A quadcopter's two radios need their antennas at the tail, away from the metal frame. Origin on the deck at the craft's centre, +y to the rear, sizes in mm.
- Fixing: two hexagon posts, 5.5 across flats and 35 long, at (±13.75, 62.5). A roof plate closes their tops. No other screws are available. The deck ends at y = 68. In front of the posts lies a circuit board, 26 wide with corners rounded by 3, which ends at y = 58.5.
- Video antenna: SMA socket with a 6.35 thread and an 8 square body below, its cable arriving from the front. It stands near y = 97, z = 16 and leans back by 20 degrees. Tightening the antenna mustn't turn the socket.
- Control antenna: a dipole 142 long with a 5 thick hub, lying crosswise at the rear end. Propeller blades pass 27 above the deck; stay at least 10 below them.
- Receiver: 12 x 20 x 4, on 1 mm tape.
- Constant vibration, knocks, no metal near the antennas.
- 500 a year, no mould.

Nylon is tough and doesn't screen the antennas. Sintered from powder, it needs no mould and no supports under the shelf and the clips.

Two sleeves slide over the posts. They are 9.2 mm across, which clears the circuit board's corners by 0.3 mm. They are 34.7 mm tall, 0.3 mm less than the posts, and the roof traps them. Sintering scatters by about 0.3 mm over this height, so the longest sleeve comes level with the posts. At the posts' full 35 mm, a long sleeve would hold the roof off them by 0.3 mm, so that its screws clamp nylon, which creeps. Their hexagon holes have 0.4 mm of play for easy fitting, and six small crush ribs in each, which overlap the post by 0.05 mm, take up the rattle. A sintered hole scatters by about 0.1 mm, more than that overlap, so where a sleeve comes out loose, its post gets a turn of 0.1 mm tape.

A channel 17 mm wide runs rearward and holds the receiver on its 2 mm floor. At its end a 3 mm shelf leans by 20 degrees. The socket slides in through a slot from the front, and two jaws 8.2 mm apart hold its square body against the tightening torque.

The dipole snaps into two clips whose mouths are 4.4 mm wide, less than its hub. Vibration could still work it out, so slots beside two saddles take cable ties. Saddles and slots lie at x = ±3.8, which leaves 0.6 mm between saddles and clips; a gap of 0.2 mm would sinter shut and stiffen the clips' arms. Its axis lies 9 mm above the deck, which leaves about 16 mm to the blades.

CAD program (build123d, mm):

```python
"""Tail mount. Slides over the rear standoffs; a channel for the receiver, a shelf for the video antenna, two saddles and two clips for the dipole."""

import math
from build123d import *

UP = (Align.CENTER, Align.CENTER, Align.MIN)
STANDOFF_AF = 5.5
STANDOFF_L = 35
BODY_REAR = 68
REAR_POST_X = 13.75
REAR_POST_Y = 62.5
TAIL_W, TAIL_WALL, TAIL_FLOOR, TAIL_H, TAIL_END, SOCK_D, SOCK_PLAY = 22, 2.5, 2, 13, 102.5, 9.2, 0.4
TAIL_FRONT = 59.5  # the walls run on past the standoffs
SOCK_L = STANDOFF_L - 0.3  # a sock that sinters long still doesn't lift the roof
CRUSH_D, CRUSH_L, CRUSH_AT, CRUSH = 1.6, 9, (6, 29), 0.05  # crush ribs in the socks grip the standoffs
SMA_Y, SMA_Z, ANTENNA_LEAN, SHELF_L, SHELF_T, SMA_D = 97, 16, 20, 12, 3, 6.35  # SMA, 1/4-36
SMA_BODY = 8
SMA_PLAY = 0.2
JAW_H = 3.5
DIPOLE_Y = 108.5
DIPOLE_Z = 9
DIPOLE_HUB = 5
CLIP_W = 5
CLIP_MOUTH = 4.4
CLIP_ROOT, CLIP_TIP = 2.4, 1  # the clips' arms taper
DIPOLE_TIE_X, TIE_SLOT = 3.8, (3.2, 1.6)  # a cable tie beside each clip binds the dipole to its saddle, 0.6 clear of the clip


def polar(radius, angle):
    return radius * math.cos(math.radians(angle)), radius * math.sin(math.radians(angle))


def both_sides(points):
    """A closed outline from its half on the +x side."""
    return [*points, *((-x, y) for x, y in reversed(points))]


REAR_POSTS = [(x * REAR_POST_X, REAR_POST_Y) for x in (1, -1)]
SHELF = Plane(origin=(0, SMA_Y, SMA_Z), x_dir=(1, 0, 0), z_dir=(0, *polar(1, 90 - ANTENNA_LEAN)))


def crush_rib():
    """A small upright spindle, whose cones lead the standoff in."""
    section = turned([(0, -CRUSH_L / 2), (CRUSH_D / 4, -CRUSH_L / 2), (CRUSH_D / 2, -CRUSH_L / 3), (CRUSH_D / 2, CRUSH_L / 3), (CRUSH_D / 4, CRUSH_L / 2), (0, CRUSH_L / 2)])
    with BuildPart() as rib:
        revolve(section, Axis.Z)
    return rib.part


def turned(profile):
    """The half section of a round piece, from its (radius, height) corners."""
    with BuildSketch(Plane.XZ) as section:
        Polygon(*profile, align=None)
    return section.sketch


inside, seat, rib = TAIL_W - 2 * TAIL_WALL, DIPOLE_HUB / 2 + 0.05, crush_rib()
on_shelf = lambda y, z: tuple(SHELF.from_local_coords((0, y, z)))[1:]
front, rear = on_shelf(-SHELF_L / 2, 0), on_shelf(SHELF_L / 2, 0)
with BuildPart() as mount:
    with BuildSketch(Plane.YZ):
        Polygon((REAR_POST_Y, 0), (TAIL_END, 0), rear, front, (front[0] - 8, TAIL_H), (REAR_POST_Y, TAIL_H), align=None)
    extrude(amount=TAIL_W / 2, both=True)
    with BuildSketch(Plane.YZ):
        Polygon((REAR_POST_Y, TAIL_FLOOR), (TAIL_END + 5, TAIL_FLOOR), on_shelf(SHELF_L, -SHELF_T), on_shelf(-SHELF_L / 2, -SHELF_T),
                front, (REAR_POST_Y, front[1]), align=None)
    extrude(amount=inside / 2, both=True, mode=Mode.SUBTRACT)
    with BuildSketch(SHELF.offset(-SHELF_T)):  # two jaws keep the socket's square body from turning
        Rectangle(inside, SHELF_L)
        Rectangle(SMA_BODY + SMA_PLAY, SHELF_L, mode=Mode.SUBTRACT)
    extrude(amount=-JAW_H)
    with BuildSketch(SHELF):  # the socket slides in from the front
        with Locations((0, -SHELF_L / 2)):
            SlotCenterToCenter(SHELF_L, SMA_D + SMA_PLAY, rotation=90)
    extrude(amount=-SHELF_T - 1, mode=Mode.SUBTRACT)
    with Locations((0, (TAIL_END + DIPOLE_Y) / 2 - 1)):
        Box(TAIL_W, DIPOLE_Y - TAIL_END + 2, TAIL_FLOOR, align=UP)
    for x in (-TAIL_W / 2, TAIL_W / 2 - CLIP_W):
        with BuildSketch(Plane.YZ.offset(x)):
            with Locations((DIPOLE_Y, 0)):
                Polygon(*both_sides([(seat + CLIP_ROOT, 0), (seat + CLIP_ROOT, TAIL_FLOOR), (seat + CLIP_TIP, DIPOLE_Z + 3)]), align=None)
            with Locations((DIPOLE_Y, DIPOLE_Z)):
                Circle(seat, mode=Mode.SUBTRACT)
                Rectangle(2 * seat, DIPOLE_Z - TAIL_FLOOR, align=(Align.CENTER, Align.MAX), mode=Mode.SUBTRACT)
                Polygon(*both_sides([(CLIP_MOUTH / 2, 0), (CLIP_MOUTH / 2, 1.8), (seat + 0.2, 3)]), align=None, mode=Mode.SUBTRACT)
            with Locations((DIPOLE_Y, 0)):
                Rectangle(CLIP_MOUTH / 2, DIPOLE_Z - DIPOLE_HUB / 2, align=(Align.CENTER, Align.MIN))
        extrude(amount=CLIP_W)
    with Locations((DIPOLE_TIE_X, DIPOLE_Y), (-DIPOLE_TIE_X, DIPOLE_Y)):
        Box(TIE_SLOT[0], DIPOLE_HUB, DIPOLE_Z - DIPOLE_HUB / 2, align=UP)
        with Locations((0, -(DIPOLE_HUB + TIE_SLOT[1]) / 2)):
            Box(*TIE_SLOT, TAIL_FLOOR, align=UP, mode=Mode.SUBTRACT)
    with Locations(*((s * (inside / 2 + REAR_POST_X) / 2, (TAIL_FRONT + BODY_REAR) / 2) for s in (1, -1))):
        Box(REAR_POST_X - inside / 2, BODY_REAR - TAIL_FRONT, TAIL_H, align=UP)
    with Locations(*REAR_POSTS):
        Cylinder(SOCK_D / 2, SOCK_L, align=UP)
    with BuildSketch():
        with Locations(*REAR_POSTS):
            RegularPolygon((STANDOFF_AF + SOCK_PLAY) / 2, 6, major_radius=False)
    extrude(amount=STANDOFF_L, mode=Mode.SUBTRACT)
    with Locations(*((x, y, z) for x, y in REAR_POSTS for z in CRUSH_AT)), PolarLocations((STANDOFF_AF + CRUSH_D) / 2 - CRUSH, 3, 90):
        add(rib)

result = mount.part
```
